During fluoroscopy a remote-controlled arm presses on the patient's abdomen, and this is the piece that touches the patient. It lies in the X-ray beam, so it must cast almost no shadow and hold no metal near the field. It is carried by a shaft stub, 18 mm in diameter and 36 mm long, whose axis crosses 255 mm to the side of the pressing axis and 15 mm forward of the pad's rear rim. The stub's shoulder is 20 mm from the pad's middle plane. Two 5 mm holes for spring pins 35 mm long cross the stub, 11 and 29 mm from its shoulder, and point towards the pressing axis. Pressing ends at 150 N, and a ball-detent clutch on the drive lets go altogether at 45 Nm about the stub. The surface meets skin and is disinfected after each patient; 150 a year.

Anything in the beam shows, so pad and link are one thin shell in PA12 with no joint or screw between them. Powder printing makes the pad and its hollow link in one piece without tooling. As printed, PA12 is rough and porous and cannot be wiped clean, so it is vapour-smoothed, which closes its pores, and then painted. The paint is a two-part polyurethane, bought only with its maker's proof that it suits skin (ISO 10993) and withstands the disinfectant; the bores are masked from it.

The pad is about 113 mm across and 77 mm deep, with a wall of about 2.5 mm and a broadly rounded nose against the skin. The link is a hollow section of 40 × 33 mm with 3 mm walls; a slot passes through it. The powder leaves the hollow through a mouth of 34 × 27 mm into the pad. Left open, the hollow would run about 170 mm deep, where no cloth reaches and spilt contrast medium would stay. So a plate of PA12, 3 to 7 mm thick, seals the mouth. Its face follows the pad's round wall; a flat one would leave a groove nearly 3 mm deep at its sides. It is printed apart, 0.2 mm smaller all round, glued in flush with unfilled epoxy after the smoothing, and painted over. The program draws it in place; the shell is printed without it. No strength is counted on it. At the clutch's limit the pad sees 45 / 0.255 = 176 N. Where the hollow begins, 227 mm from the load, that gives 40 Nm and about 12 MPa.

At the stub the link ends in a solid knuckle, 32 mm in diameter, with an 18.2 mm blind bore. Two 5 mm cross pins carry the torque, pressing on their holes with about 26 MPa. This is the highest stress worked out so far, and the only metal, well outside the field. Still open is the link's root in the pad's 2.5 mm wall, which the hollow pierces: 176 N at 55 mm bends it with about 10 Nm. A printed piece must bear 350 N, twice the clutch's limit, before one is used on a patient; if it cracks there, the wall round the root must be thickened.

The model, in CadQuery:

```python
"""Cone. Cone and link are one thin plastic shell, clear to X-rays; the nearest metal is the wrist, outside the field. About the cone's axis, from its rim."""

import cadquery as cq

WALL = 3
WRIST = (433, 1292)
CONE_Z = 1547


def wide(span):
    return abs(span[1] - span[0])


def middle(span):
    return (span[0] + span[1]) / 2


def turned(corners, shoulder, crown):
    """Revolves a profile of (radius, z) about z, its side rounded at the shoulder and the crown."""
    profile = (
        cq.Sketch()
        .polygon(corners + corners[:1])
        .vertices(">(1,1,0)")
        .fillet(crown)
        .reset()
        .vertices(">X")
        .fillet(shoulder)
        .reset()
    )
    return cq.Workplane("XZ").placeSketch(profile).revolve(360, (0, 0, 0), (0, 1, 0))


LINK_X = 20
LINK_Y = (415, 448)
LINK_PIN_XS = (-9, 9)
WRIST_STUB_D = 18
KNUCKLE_R = 16
PLATE_BACK_Y = -57  # of the plate that is glued into the hollow's mouth; -40 for the print, which lets the powder out there

wrist, deep, axis_z = WRIST[1] - CONE_Z, wide(LINK_Y), LINK_Y[1] - WRIST[0]
slot_x, slot_y, slot_r = 14, (-179, -115), 6.5

cone = turned([(0, 0), (54.5, 0), (57, 25), (50, 77), (0, 77)], 40, 46)
link = (
    cq.Workplane("XY", origin=(0, wrist, 0))
    .box(2 * LINK_X, -40 - wrist, deep, centered=(True, False, False))
    .edges("|Y")
    .fillet(7)
)
knuckle = (
    cq.Workplane("YZ", origin=(-LINK_X, wrist, axis_z))
    .circle(KNUCKLE_R)
    .extrude(2 * LINK_X)
)

cone_hollow = turned([(0, -1), (52, -1), (54.5, 25), (47.8, 74.5), (0, 74.5)], 37.5, 43.5)
link_hollow = (
    cq.Workplane("XY", origin=(0, wrist + 28, WALL))
    .box(2 * (LINK_X - WALL), PLATE_BACK_Y - (wrist + 28), deep - 2 * WALL, centered=(True, False, False))
    .edges("|Y")
    .fillet(7 - WALL)
)

slot_wall = (
    cq.Workplane("XY", origin=(0, middle(slot_y), 0))
    .box(slot_x + 2 * WALL, wide(slot_y) + 2 * WALL, deep, centered=(True, True, False))
    .edges("|Z")
    .fillet(slot_r + WALL)
)
slot = (
    cq.Workplane("XY", origin=(0, middle(slot_y), 0))
    .box(slot_x, wide(slot_y), deep, centered=(True, True, False))
    .edges("|Z")
    .fillet(slot_r)
)

# masked from the paint, like the pins' holes
stub_bore = (
    cq.Workplane("YZ", origin=(-LINK_X, wrist, axis_z))
    .circle((WRIST_STUB_D + 0.2) / 2)
    .extrude(2 * LINK_X - WALL)
)
pin_bores = (
    cq.Workplane("XZ", origin=(0, wrist + 22, axis_z))
    .pushPoints([(x, 0) for x in LINK_PIN_XS])
    .circle(5 / 2)
    .extrude(22 + KNUCKLE_R + 1)
)

result = (
    cone.union(link)
    .union(knuckle)
    .cut(cone_hollow)
    .cut(link_hollow)
    .union(slot_wall)
    .cut(slot)
    .cut(stub_bore)
    .cut(pin_bores)
)
```
